Two of these, 300 a year, run along the long sides of a draining table's top frame and take the tray's 1,500 N to the legs. With the rail's middle as datum, three hollow cross members, 40 mm square, meet its inner face at 0 and ±400 mm, level with it top and bottom; 40 mm square legs, also hollow, stand under it at ±800 mm; and at each end a 40 mm square end rail cut at 45° meets it, with the outer corner at ±820 mm. The frame is hosed down every day, and no water may get inside.

If the whole tray load stands on the middle cross member, this rail takes half of it, 750 N at mid span. That gives 750 x 1,600 / 4 = 300 N·m. Square tube of 40 x 40 x 2 mm has a section modulus of 3.54 cm³, so the stress is 85 MPa, well under the yield of 304.

The tube is sawn at 45° at both ends, 1,640 mm over the tips, which closes the corners without caps.

All joints are welded, and argon must reach their inner sides. Five 5 mm holes let it pass: three in the inner face, at the cross members, and two in the underside, over the legs. The joints cover them all. The two over the legs sit 12 mm inward of the leg's centre, because the mitre cuts the underside exactly there.

CAD program (CadQuery, mm):

```python
"""Top side rail."""

import cadquery as cq

FRAME_L = 1640
TUBE, TUBE_R = 40, 3
TUBE_WALL = 2
BEARERS = 3
PURGE_D = 5  # argon passes from tube to tube through holes that the joints cover
PURGE_SHIFT = 12  # keeps the hole over each leg clear of the mitre
LEG_Y = (FRAME_L - TUBE) / 2
BEARER_PITCH = 2 * LEG_Y / (BEARERS + 1)
BEARER_YS = [(i - (BEARERS - 1) / 2) * BEARER_PITCH for i in range(BEARERS)]
length = FRAME_L
w = TUBE
h = TUBE
wall = TUBE_WALL
r = TUBE_R

bore = (
    cq.Workplane("XY")
    .box(length, w - 2 * wall, h - 2 * wall)
    .edges("|X")
    .fillet(r - wall)
)
mitres = (
    cq.Workplane("XY")
    .polyline([
        (-(length + w) / 2, -w),
        ((length + w) / 2, -w),
        ((length - 3 * w) / 2, w),
        (-(length - 3 * w) / 2, w),
    ])
    .close()
    .extrude(h, both=True)
)
bearer_holes = (
    cq.Workplane("XZ", origin=(0, TUBE / 2, 0))
    .pushPoints([(y, 0) for y in BEARER_YS])
    .circle(PURGE_D / 2)
    .extrude(wall)
)
leg_holes = (
    cq.Workplane("XY", origin=(0, 0, -TUBE / 2))
    .pushPoints([(side * (LEG_Y - PURGE_SHIFT), 0) for side in (-1, 1)])
    .circle(PURGE_D / 2)
    .extrude(wall)
)

result = (
    cq.Workplane("XY")
    .box(length, w, h)
    .edges("|X")
    .fillet(r)
    .cut(bore)
    .intersect(mitres)
    .cut(bearer_holes)
    .cut(leg_holes)
)
```
